- Moving head of a spring-loaded relief valve; its axis is level.
- Datum: the tip of the seat's sealing edge, 17.3 mm in diameter; plus is the opening direction.
- Seal: rubber ring, 19.5 mm outside and 7.2 mm bore, bonded to a flat face at +0.9.
- Stem: 4 mm shoulder screw with an M3 end 7 mm long. Its shoulder must bear at −9.8, which sets the spring's preload.
- Seat: 17 mm bore round the stem, with a web at −11.
- Outlet: the head goes in through a 24 mm bore and works in the open space behind it.
- Gas must not leak along the stem's thread.
- Up to 16.5 N of gas force, 3 mm of travel, oil mist, 80 °C.
- 2,000 a year.

The distance from seal face to shoulder sets the opening pressure, so both are cut in one chucking. That makes it a turned part. In 6061-T6 it weighs about 3.3 g, which suits a head that hangs out beyond its guide.

A hub 10.7 mm long carries the shoulder from +0.9 back to −9.8 and stays 1.2 mm off the seat's web. At 7 mm across it also centres the seal.

The M3 hole is blind. It is drilled 11 mm deep from the hub's end and leaves about 2 mm of solid metal under the outer face, so the thread needs no sealing.

The plate is 3 mm thick and as wide as the seal, 19.5 mm, so it passes the 24 mm outlet bore with 2.2 mm to spare all round.

The part in OpenSCAD (millimetres):

```openscad
// Valve disc. z = 0 is the face that carries the seal; the stem's blind hole leaves no way through.

$fn = 96;

VALVE_L = 11;
COLLAR_T = 3;
BEAD_H = 1;
BEAD_BITE = 0.1;
DISC_D = 19.5;
DISC_T = 3;
DISC_SEAL_T = 1;
HUB_D = 7;
HUB_TAP = 9;
HUB_DRILL = 11;
SPRING_FITTED = 14;
STEM_L = 20;
M3 = 3;
M3_PITCH = 0.5;
WASHER_T = 0.8;
BEAD_Z = COLLAR_T + BEAD_H;  // along the valve, from under its collar
DISC_Z = BEAD_Z - BEAD_BITE + DISC_SEAL_T;
SPRING_Z = -VALVE_L - SPRING_FITTED;
STEM_Z = SPRING_Z - WASHER_T;
HUB_L = DISC_Z - STEM_Z - STEM_L;
eps = 0.01;

function drill_point(d) = d / 2 * tan(31);

// Tapped hole with the drill's point, for subtracting; it runs along -z from the origin.
module tapped(d, pitch, thread, drill) {
    core = d - pitch;
    rotate_extrude()
        polygon([
            [0, eps],
            [0, -drill - drill_point(core)],
            [core / 2, -drill],
            [core / 2, -thread],
            [d / 2, -thread],
            [d / 2, eps]
        ]);
}

module disc() {
    difference() {
        union() {
            cylinder(d = DISC_D, h = DISC_T);
            translate([0, 0, -HUB_L])
                cylinder(d = HUB_D, h = HUB_L + eps);
        }
        translate([0, 0, -HUB_L])
            rotate([180, 0, 0])
                tapped(M3, M3_PITCH, HUB_TAP, HUB_DRILL);
    }
}

disc();
```
